- Job: close a plug-in relay against fingers and coarse dust, let its signal lamp be seen, and come off with a small screwdriver.
- Datum: base's underside for heights, body's centre for x (forward) and sides.
- Base: flange 27.5 x 21 mm, top at 1.5; above it a body of 25.0 x 18.5 up to 5.3.
- A lug in the middle of each long side: 3.6 wide, flat underside at 2.9, reaching 9.8 from the centre, ramped above.
- Below each lug, a notch 6 wide through the flange, which bares the cover's lower edge to the screwdriver.
- A key at the front: 4.4 wide, top at 3.6, reaching x = 13.75.
- Inside, the highest piece ends at 33.9.
- The armature's tail is 2.8 wide and ends at 33.0, with its front face at x = 5.1 to 5.3. In a fall it must be stopped within 1 mm.
- Outside: a well of 28 x 21.5; top below 39.5.
- Air up to 55 °C beside 250 V parts. 500,000 a year.

The lamp must show and the walls must spring over lugs beside live parts, so I choose clear, blue-tinted flame-retardant polycarbonate, injection moulded. The lamp is red and blue plastic holds red light back, so the tint must stay pale.

- **Shell:** 27.5 x 21 mm outside, with even 1.15 mm walls and 0.5° of draft. At the rim that leaves 0.1 mm a side round the base's body. The roof's underside is at 34.2, 0.3 above the highest piece.
- **Catches:** a window of 4 x 2.5 mm in each long side, from 2.7 up. The sill hooks about 0.45 mm under the lug, with 0.2 of play in height. A bevel below each window leads the wall over the lug. The windows cost a slide each in the mould.
- **Direction:** a 4.7 mm notch in the front wall only, so the cover can't sit back to front.
- **Fall stop:** a rib hangs from the roof to 31.7, overlapping the tail by 1.3 mm. Its face at x = 5.8 leaves the tail 0.5 to 0.7 mm.

CAD program (FreeCAD, mm):

```python
"""Cover."""

import math

import FreeCAD as App
import Part
from FreeCAD import Vector

LENGTH, WIDTH, HEIGHT = 27.5, 21, 35.5
DRAFT = 0.5
CORNER_R, INNER_R = 0.6, 0.3
WALL, ROOF = 1.15, 1.3
PLAY = 0.3
FLANGE = 1.5
WINDOW_W, WINDOW_Y, WINDOW_H = 4, 2.7, 2.5
LEAD_IN = 0.2
KEY_W, KEY_TOP = 4.4, 3.6
KEY_NOTCH = (KEY_W + PLAY, KEY_TOP + 0.2)
CORNER_RIB, CORNER_RIB_Y = (0.5, 1), 7.7
KEEPER_GAP, KEEPER_T, KEEPER_Y = 0.5, 1.1, 31.7  # the cover's rib before the armature's tail
HINGE_X = 4.1
HOOK_W = 2.8
ARMATURE_T = 1.2

X, Y, Z = Vector(1, 0, 0), Vector(0, 1, 0), Vector(0, 0, 1)
slope = math.tan(math.radians(DRAFT))


def frustum(bottom, top, z0, z1):
    """Solid between two rectangles (length, width) centred on the Z axis."""
    (l0, w0), (l1, w1) = bottom, top
    wedge = Part.makeWedge(
        -l0 / 2, z0, -w0 / 2, -w1 / 2, -l1 / 2,
        l0 / 2, z1, w0 / 2, w1 / 2, l1 / 2,
    )
    return wedge.rotated(Vector(), X, 90)


def rectangle(center, length, width):
    """Horizontal rectangular wire."""
    corners = [(-1, -1), (1, -1), (1, 1), (-1, 1), (-1, -1)]
    return Part.makePolygon([center + Vector(i * length / 2, j * width / 2, 0) for i, j in corners])


inner_l, inner_w = LENGTH - 2 * WALL, WIDTH - 2 * WALL
inset = (HEIGHT - FLANGE - ROOF) * slope
room = frustum(
    (inner_l, inner_w),
    (inner_l - 2 * inset, inner_w - 2 * inset),
    FLANGE,
    HEIGHT - ROOF,
)
room = room.makeFillet(INNER_R, [e for e in room.Edges if e.CenterOfMass.z > FLANGE + 0.01])
# Ribs in the rear corners
spread = HEIGHT * slope
rib_base = Vector(-inner_l / 2, inner_w / 2, CORNER_RIB_Y)
rib = Part.makeLoft(
    [
        rectangle(rib_base, 2 * CORNER_RIB[0], 2 * CORNER_RIB[1]),
        rectangle(
            rib_base + Vector(0, 0, HEIGHT),
            2 * (CORNER_RIB[0] + spread),
            2 * (CORNER_RIB[1] + spread),
        ),
    ],
    True,
    True,
)
room = room.cut(rib).cut(rib.mirror(Vector(), Y))

# Drafted body: two crossing blocks and a quarter cone in each corner
inset = (HEIGHT - FLANGE) * slope
core_l, core_w = LENGTH - 2 * CORNER_R, WIDTH - 2 * CORNER_R
along = frustum((LENGTH, core_w), (LENGTH - 2 * inset, core_w), FLANGE, HEIGHT)
across = frustum((core_l, WIDTH), (core_l, WIDTH - 2 * inset), FLANGE, HEIGHT)
corners = []
for i, j, angle in [(1, 1, 0), (-1, 1, 90), (-1, -1, 180), (1, -1, 270)]:
    center = Vector(i * core_l / 2, j * core_w / 2, FLANGE)
    cone = Part.makeCone(CORNER_R, CORNER_R - inset, HEIGHT - FLANGE, center, Z, 90)
    corners.append(cone.rotated(center, Z, angle))
cover = along.multiFuse([across] + corners).removeSplitter()
cover = cover.makeFillet(0.25, [e for e in cover.Edges if e.CenterOfMass.z > HEIGHT - 0.01])
cover = cover.cut(room)

# Snap windows, with a lead-in under each
windows = Part.makeBox(WINDOW_W, WIDTH, WINDOW_H, Vector(-WINDOW_W / 2, -WIDTH / 2, WINDOW_Y))
profile = Part.makePolygon([
    Vector(-WINDOW_W / 2, y, z)
    for y, z in [
        (inner_w / 2 + LEAD_IN, FLANGE),
        (inner_w / 2 - LEAD_IN, FLANGE + 4 * LEAD_IN),
        (-inner_w / 2 + LEAD_IN, FLANGE + 4 * LEAD_IN),
        (-inner_w / 2 - LEAD_IN, FLANGE),
        (inner_w / 2 + LEAD_IN, FLANGE),
    ]
])
lead_in = Part.Face(profile).extrude(Vector(WINDOW_W, 0, 0))
# Key notch
key_notch = Part.makeBox(
    3 * WALL, *KEY_NOTCH, Vector(LENGTH / 2 - 1.5 * WALL, -KEY_NOTCH[0] / 2, 0)
)
cover = cover.cut(windows).cut(lead_in).cut(key_notch)
# Keeper: in a fall it stops the armature's tail before the armature comes off its hinge
keeper_x = HINGE_X + ARMATURE_T + KEEPER_GAP + KEEPER_T / 2
inset = (HEIGHT - ROOF - KEEPER_Y) * slope
keeper = frustum(
    (KEEPER_T - 2 * inset, HOOK_W - 2 * inset),
    (KEEPER_T, HOOK_W),
    KEEPER_Y,
    HEIGHT - ROOF,
).translated(Vector(keeper_x, 0, 0))
tip_edges = [e for e in keeper.Edges if e.CenterOfMass.z < KEEPER_Y + 0.01]
keeper = keeper.makeChamfer(0.3, [min(tip_edges, key=lambda e: e.CenterOfMass.x)])

result = cover.fuse(keeper)
Part.show(result)
```
